- Catch wheel of a robot joint's holding brake: when power fails, a pin rises and stops it.
- Datum: the motor shaft's axis. The shaft is 15 mm across.
- Two bronze washers, 22 mm outside and 15.2 mm inside, squeeze the part from both faces. They slip at 0.75 N m at most.
- The pin is 4.94 mm across, centred at radius 19 mm. It needs 3 ms to rise.
- With the pin down, the rod that holds it down stands above it from radius 18.25 mm outward; the part must pass it.
- The shaft runs at 3,000 rpm in three joints and 6,000 rpm in three.
- The joint should turn as little as possible before it is caught.
- Dry, enclosed, with repeated blows.
- 18,000 a year.

At 18,000 a year a flat part is cheapest stamped. C45, 1.5 mm thick, is hardened to 55 HRC against the pin's blows.

The hub is 22 mm across, like the washers, with a 15.2 mm bore that turns freely on the shaft. The arms reach radius 17.8 mm: 0.45 mm inside the rod, and 1.3 mm past the pin's inner edge.

Three arms leave the pin (120° − 22°) / 18° per ms = 5.4 ms at 3,000 rpm. Four would leave 3.8 ms, but only 1.9 ms at 6,000 rpm; five would leave 2.8 ms even at 3,000 rpm, too little. At 6,000 rpm three arms leave 2.7 ms, so the pin may be struck partly raised; that is to be tested.

Arms 5 mm wide with round tips meet the pin smoothly. At slip the root sees 49 N × 4.3 mm / 6.25 mm³ = 34 MPa, and 2 mm fillets ease the corner. The blow before it is harder: the washers limit the rotor's torque, but not the part's own 0.09 J at 6,000 rpm, which arm and pin must take. Whether the roots bear that repeatedly is to be tested.

CAD program (build123d, mm):

```python
"""Brake star."""

from functools import cache
from build123d import *

STAR, STAR_R, STAR_HUB_R, STAR_ARM, STAR_ARMS, STAR_BORE = 1.5, 17.8, 11, 5, 3, 15.2


@cache
def make_brake_star():
    """At 3000 rpm a gap takes 5 ms to pass, and the pin 3 ms to rise."""
    with BuildPart() as part:
        with BuildSketch() as flat:
            Circle(STAR_HUB_R)
            with PolarLocations(STAR_R / 2, STAR_ARMS, 180 / STAR_ARMS):
                SlotOverall(STAR_R, STAR_ARM)
            fillet([v for v in flat.vertices() if abs(Vector(v).length - STAR_HUB_R) < 0.01 and abs(v.Y) > 0.01], 2)
        extrude(amount=STAR)
        Hole(STAR_BORE / 2)
    return part.part


result = make_brake_star()
```
